- Holds the stator of a wheel motor and a holding brake on a fixed steel axle, and keeps gear grease off the brake.
- Datum: the face of the axle's 30 mm collar; distances run from it toward the motor.
- Axle seat: 25.05 mm across, from 0 to 8 mm, with a 6 mm key on +y.
- Stator: 84 mm bore, from 8 to 32 mm, bonded on. It must be clocked by a 3 mm pin at 44 mm radius, 280° round from x toward y, anticlockwise as seen from the collar, in a notch in its bore. Its windings begin at 95 mm across and stand out 3.5 mm past its ends.
- Brake: 76 mm across, from 8 to 29 mm, inside the stator; three M4 threads on a 62 mm circle in its back, and a thin lead.
- The turning rotor has a 60 mm seal track from 31 to 39 mm, and a web whose face is at 39 mm. A 60 x 78 x 7 mm lip seal fits there.
- A sensor board, held by two M3 screws at x = ±16, y = 31, lies 2 mm from the datum.
- Torque 6 N m from motor or brake. Up to 120 °C. 120 a year.

The brake fits inside the stator, so the carrier is a cup: stator outside, brake inside, seal in the mouth. It is turned from 6061-T6, which leads the stator's heat to the axle. The seats for stator and seal, the brake's floor and the bore come from one chucking, so the air gap and the seal's lip run true.

The cup is 83.96 mm outside, which leaves 0.02 mm all round for the bond. Inside it is 77 mm, to clear the brake, so the wall is 3.5 mm. The seal's 78 mm seat leaves 3 mm. The mouth ends 1 mm short of the rotor's web.

The floor is 6 mm thick and carries the brake's screws, the board's two M3 threads and a 6 mm hole for the brake's lead. Its rim widens to 94 mm as the stator's stop, and holds the clocking pin.

A 37 mm boss runs 2 mm further, to the collar, so the bore, less its 0.5 mm chamfer, grips over 7.5 mm. Bored 25 mm, it is pressed on with 0.05 mm and keeps about 0.02 mm at 120 °C.

The model, in CadQuery:

```python
"""Stator carrier. A cup: the stator sits on it, clocked to the Hall board on its back by a pin; the brake sits in it, shut off from the gears' grease by a seal.
The datum, the face of the axle's collar, is at z = 50, and the motor lies toward lower z."""

import math
import cadquery as cq

INNER_BEARING = (25, 47, 12)
BRAKE_SEAL = (60, 78, 7)
STATOR_BORE = 84
CUP_Z = 12
WEB_Z = 42
WEB_T = 6
COLLAR_Z = 50
BRAKE_PCD = 62
STATOR_PIN = 3
STATOR_PIN_R = 44
STATOR_PIN_ANGLE = 280
WEB_R = STATOR_BORE / 2 + 5
STATOR_KEY = (6, 6, 14)
STATOR_KEYWAY = INNER_BEARING[0] / 2 + 2.8
HALL_SCREWS = [(-16, 31), (16, 31)]
BRAKE_LEAD_AT, BRAKE_LEAD_HOLE = (-26, -4), 6
PRESS = 0.02
BOND_GAP = 0.02
STATOR_PIN_HOLE = STATOR_PIN - PRESS
CLEARANCE = {3: 3.4, 4: 4.5, 5: 5.5, 6: 6.6, 8: 9, 10: 11}
CHAMFER = 0.5


def around(pcd, count, start=0):
    return [(pcd / 2 * math.cos(a), pcd / 2 * math.sin(a)) for a in (math.radians(start + 360 * k / count) for k in range(count))]


STATOR_PIN_AT = around(2 * STATOR_PIN_R, 1, STATOR_PIN_ANGLE)[0]

bore, r, back, seal, seal_end = INNER_BEARING[0] / 2, STATOR_BORE / 2, WEB_Z + WEB_T, BRAKE_SEAL[1] / 2, CUP_Z + BRAKE_SEAL[2]
carrier = (
    cq.Workplane("XZ")
    .polyline([
        (seal, CUP_Z + CHAMFER), (seal + CHAMFER, CUP_Z),
        (r - BOND_GAP - CHAMFER, CUP_Z), (r - BOND_GAP, CUP_Z + CHAMFER),
        (r - BOND_GAP, WEB_Z), (WEB_R, WEB_Z),
        (WEB_R, back - CHAMFER), (WEB_R - CHAMFER, back),
        (bore + 6, back),
        (bore + 6, COLLAR_Z - CHAMFER), (bore + 6 - CHAMFER, COLLAR_Z),
        (bore + CHAMFER, COLLAR_Z), (bore, COLLAR_Z - CHAMFER),
        (bore, WEB_Z), (seal - 0.5, WEB_Z), (seal - 0.5, seal_end), (seal, seal_end),
    ])
    .close()
    .revolve(360, (0, 0, 0), (0, 1, 0))
)

web = cq.Workplane("XY", origin=(0, 0, WEB_Z))
carrier = carrier.cut(web.box(STATOR_KEY[0], STATOR_KEYWAY, 30, centered=(True, False, True), combine=False))
for places, d in ((around(BRAKE_PCD, 3, 30), CLEARANCE[4]), (HALL_SCREWS, 3), ([BRAKE_LEAD_AT], BRAKE_LEAD_HOLE), ([STATOR_PIN_AT], STATOR_PIN_HOLE)):
    carrier = carrier.cut(web.pushPoints(places).circle(d / 2).extrude(WEB_T, combine=False))

result = carrier
```
